The head of a toy bear is a thin steel cup that must feel soft from behind. Design the skin for the back of head and neck, 50,000 a year.

Take the head's centre as the datum, with the gaze pointing forward and 10° down.
- The cup is 66 mm wide and 69 mm high, and reaches 31 mm back. It leans 25° sideways, while the neck below it stands upright.
- Two riveted heads stand 0.5 mm proud on the back of the cup.
- Two steel straps come up through the neck, within a width of 19 mm.
- A matching front piece meets this one at the plane through the centre, square to the gaze, and the two are sewn.
- The body's own skin ends 39 mm below the centre, in an opening round the neck.
- Head and neck do not move against each other.

Since nothing moves here, head and neck can share one piece. It is plush, 4 mm thick, shaped over a pad that has the head leaning and the neck upright, and then glued to the steel cup.

Over the plush the head is 74 mm wide. The pad is 1.8 mm deeper than the cup at the back, so that the two riveted heads do not show as bumps. The neck is about 34 mm wide outside and 26 mm inside, which clears the straps. Where it runs into the head the crease is rounded to 1 mm, since thick pile cannot follow a sharp corner.

The front edge is cut flat in the plane through the head's centre, near the widest section, so the piece draws off its pad and the seam to the front piece lies in one plane. At the seam the lower edge lies 43.5 mm below the centre, measured square to the gaze, so that it tucks 4 mm inside the body's skin. Since the gaze points down, an edge cut along the gaze would rise toward the nape and tuck in only 1.4 mm there, where plush cut a little short would leave a gap. So the edge slopes down by 10° from the seam to the nape, which makes it level on the bear. The piece is 2.7 mm longer at the nape for it, and tucks in 4 mm all round.

The part in FreeCAD (millimetres):

```python
"""Back hood. The origin is the head's centre; z runs out along the gaze, y up and square to it, x to the bear's left."""

import math

import FreeCAD as App
import Part
from FreeCAD import Vector

HEAD_AT, HEAD_LEAN, HEAD_NOD = (-13.5, -15, 196), 25, 10
HOOD_T, HOOD_FRONT, HOOD_NECK = 4, 25, -43.5
FACE_LAP = 3
NOSE_Y = -11
CREASE = 1  # radius of the plush in a hollow


def row(z, x0, x1, y0, y1, n=2, mid=None, taper=0):
    return z, x0, x1, y0, y1, n, (y0 + y1) / 2 if mid is None else mid, taper


def disc(z, r, x=0, y=0):
    return row(z, x - r, x + r, y - r, y + r)


def dome(r, depth, tip=0.1):
    """Rows that close the section r over depth, down to a flat of tip times its size."""
    z, x0, x1, y0, y1, n, mid, taper = r
    x, y = (x0 + x1) / 2, (y0 + y1) / 2
    turns = [math.acos(tip) * k / 10 for k in range(1, 11)]
    rows = []
    for a in turns:
        f = math.cos(a)
        rows.append(row(z + depth * math.sin(a) / math.sin(turns[-1]),
                        x + (x0 - x) * f, x + (x1 - x) * f,
                        y + (y0 - y) * f, y + (y1 - y) * f,
                        2 + (n - 2) * f, y + (mid - y) * f, taper * f))
    return rows if depth > 0 else rows[::-1]


SKULL_SEAM = row(-FACE_LAP, -33, 33, -35, 34, 2.8, -14, 0.1)
SKULL_BACK = 31
VISAGE = [(FACE_LAP, *SKULL_SEAM[1:]), row(12, -32.5, 32.5, -34.4, 33.4, 2.8, -14, 0.1), row(20, -29.5, 29.5, -31.5, 29.5, 3.3, -14, 0.09),
          row(HOOD_FRONT, -26, 26, -28.5, 25, 3.7, -14, 0.08), row(28.5, -19, 19, -24, 15, 2.8, -13, 0.06), row(30.5, -10, 10, -19, 2, 2.2, NOSE_Y), disc(31.2, 2.5, 0, NOSE_Y)]
HOOD_PAD = [*dome(SKULL_SEAM, FACE_LAP - SKULL_BACK - 1.8), SKULL_SEAM, *VISAGE]
NECK = [row(144, -16, 15, -15, 7, 2.3), row(157, -17, 17, -16, 8.5, 2.3), row(163, -18.5, 20.5, -18, 11, 2.2), row(172, -22, 23, -22, 13), row(186, -28, 14, -25, 8)]


def polar(centre, radius, angle):
    return centre[0] + radius * math.cos(math.radians(angle)), centre[1] + radius * math.sin(math.radians(angle))


def room(x=(-200, 200), y=(-200, 200), z=(-200, 300)):
    return Part.makeBox(x[1] - x[0], y[1] - y[0], z[1] - z[0], Vector(x[0], y[0], z[0]))


def eased(rows, count):
    """So many rows at even steps, on curves that pass through the given ones and never overshoot them."""
    steps = [math.hypot(b[0] - a[0], max(abs(v - u) for u, v in zip(a[1:5], b[1:5]))) for a, b in zip(rows, rows[1:])]
    rates = [[(v - u) / h for u, v in zip(a, b)] for a, b, h in zip(rows, rows[1:], steps)]
    slopes = [rates[0], *([2 * p * q / (p + q) if p * q > 0 else 0 for p, q in zip(a, b)] for a, b in zip(rates, rates[1:])), rates[-1]]
    out = []
    for i in range(count):
        s, k = i * sum(steps) / (count - 1), 0
        while k < len(steps) - 1 and s > steps[k]:
            s, k = s - steps[k], k + 1
        t, h = s / steps[k], steps[k]
        out.append(tuple((1 + 2 * t) * (1 - t) ** 2 * a + t * (1 - t) ** 2 * h * p + t * t * (3 - 2 * t) * b + t * t * (t - 1) * h * q
                         for a, b, p, q in zip(rows[k], rows[k + 1], slopes[k], slopes[k + 1])))
    return out


def section(r, around):
    z, x0, x1, y0, y1, n, mid, taper = r
    points = []
    for k in range(around):
        c, s = polar((0, 0), 1, 360 * (k + 0.4) / around + 45)
        full = (abs(c) ** n + abs(s) ** n) ** (1 / n)
        y = mid + s / full * (y1 - mid if s > 0 else mid - y0)
        points.append(Vector((x0 + x1) / 2 + c / full * (x1 - x0) / 2 * (1 - taper * max(s / full, 0)), y, z))
    return points


def sculpted(rows, inset, count, around):
    """A smooth solid lofted through rows along z, with its side set in by inset (out, if that is negative); a closed end moves with the side."""
    rings = [section(r, around) for r in eased(rows, count)]
    wires = []
    for i, ring in enumerate(rings):
        before, after = rings[max(i - 1, 0)], rings[min(i + 1, count - 1)]
        points = []
        for j, p in enumerate(ring):
            normal = (ring[(j + 1) % around] - ring[j - 1]).cross(after[j] - before[j])
            normal.normalize()
            points.append(p - normal * inset)
        if i in (0, count - 1):
            level = sum(p.z for p in points) / around
            points = [Vector(p.x, p.y, level) for p in points]
        curve = Part.BSplineCurve()
        curve.interpolate(Points=points, PeriodicFlag=True, Parameters=[float(k) for k in range(around + 1)])
        wires.append(Part.Wire([curve.toShape()]))
    return Part.makeLoft(wires, True, False, False, 8)


def blended(body, limbs, radius):
    """A body with limbs grown on, and the creases between them rounded."""
    whole = body.fuse(limbs).Solids[0]
    curved = [face.Edges for face in whole.Faces if not isinstance(face.Surface, Part.Plane)]
    creases = [edge for edge in whole.Edges if sum(any(edge.isSame(e) for e in edges) for edges in curved) == 2]
    return whole.makeFillet(radius, creases)


def turn(axis, angle):
    return App.Placement(Vector(0, 0, 0), App.Rotation(axis, angle))


X, Y, Z = Vector(1, 0, 0), Vector(0, 1, 0), Vector(0, 0, 1)
HEAD = App.Placement(Vector(*HEAD_AT), App.Rotation(Y, -HEAD_LEAN)) * turn(X, 90 + HEAD_NOD)
HOOD = HEAD * turn(Z, -HEAD_LEAN)


def hood_form(inset):
    """The head on its neck, which stands upright."""
    head = sculpted(HOOD_PAD, inset - HOOD_T, count=40, around=32).transformed(turn(Z, HEAD_LEAN).toMatrix())
    neck = sculpted(NECK, inset, count=14, around=16).transformed(HOOD.inverse().toMatrix())
    return blended(head, [neck], inset + CREASE)


HOOD_PANELS = {"front": (0, HOOD_FRONT), "back": (-50, 0)}
box = room(y=(HOOD_NECK - 5, 50), z=HOOD_PANELS["back"])
# slopes down from the seam to the nape, so that the lower edge is level on the bear
below = room(y=(-200, 0)).transformed(App.Placement(Vector(0, HOOD_NECK, 0), App.Rotation(X, -HEAD_NOD)).toMatrix())

piece = hood_form(0).common(box)
piece = piece.cut(hood_form(HOOD_T))
piece = piece.cut(below)

result = piece
Part.show(result)
```
